A child switches a toy truck on and off with this piece, which carries the movement of a small slide switch out through the housing. Heights are from the top of the switch's body.

- The switch's knob is 3 x 3 mm, rises 6.7 mm and travels 3.5 mm.
- Above it the housing has a slot of 14 x 5.7 mm, centred on the travel. Its outer surface slopes between about 1.7 and 4.4 mm up.
- On the slot's tail side there is a hollow under the housing: its ceiling is 1.5 mm up, it reaches 4.5 mm from the slot's centre line, and it is 13.6 mm long, centred on the travel. On the other side there is no room under the housing.
- It must be easy to push with a fingertip, and must not come out when a child pulls at it.
- Made 50,000 times a year, in the housing's colour.

This is a small visible button with a light load, so I mould it in ABS, coloured like the housing.

The body is 10 x 5.4 mm. With 3.5 mm of travel it needs 13.5 mm of the 14 mm slot, and it has 0.15 mm on each side. It is 8.2 mm tall and starts 0.3 mm above the switch, so it stands well clear of the housing for a fingertip. The top edge has a 0.4 mm chamfer.

A pocket of 2.96 mm square, 6.4 mm deep, presses on the 3 mm knob. A press fit alone could be pulled off, so a 1 mm thick lip reaches 4.2 mm to the tail side, into the hollow. The lip is 9.2 mm long, and with the travel it needs 12.7 mm of the hollow's 13.6 mm. Its top lies at 1.3 mm, 0.2 mm under the ceiling: it slides freely, but the housing holds it in.

The model, in OpenSCAD:

```openscad
// Switch slider. z = 0 is its underside, 0.3 mm above the switch's body; y points to the tail.

$fn = 96;

DRAFT = 1;

width = 10;
depth = 5.4;
height = 8.2;
edge = 0.4;
stem = 2.96;
stem_depth = 6.4;
eps = 0.01;

module box(x0, x1, y0, y1, z0, z1) {
    translate([x0, y0, z0]) cube([x1 - x0, y1 - y0, z1 - z0]);
}

// The corners of the body's outline at height z, moved inward by inset.
function ring(inset, z) =
    let (x = width / 2 - inset, y = depth / 2 - inset)
    [[-x, -y, z], [x, -y, z], [x, y, z], [-x, y, z]];

// A block that tapers toward its top, with a chamfer around the top face.
module body() {
    shoulder = height - edge * cos(DRAFT);
    polyhedron(
        points = concat(
            ring(0, 0),
            ring(shoulder * tan(DRAFT), shoulder),
            ring(height * tan(DRAFT) + edge, height)
        ),
        faces = concat(
            [[0, 1, 2, 3], [11, 10, 9, 8]],
            [for (k = [0, 4], i = [0:3])
                let (j = (i + 1) % 4)
                [k + i, k + i + 4, k + j + 4, k + j]]
        )
    );
}

difference() {
    union() {
        body();
        box(-4.6, 4.6, 2, 4.2, 0, 1); // this lip lies under the housing
    }
    box(-stem / 2, stem / 2, -stem / 2, stem / 2, -eps, stem_depth);
}
```
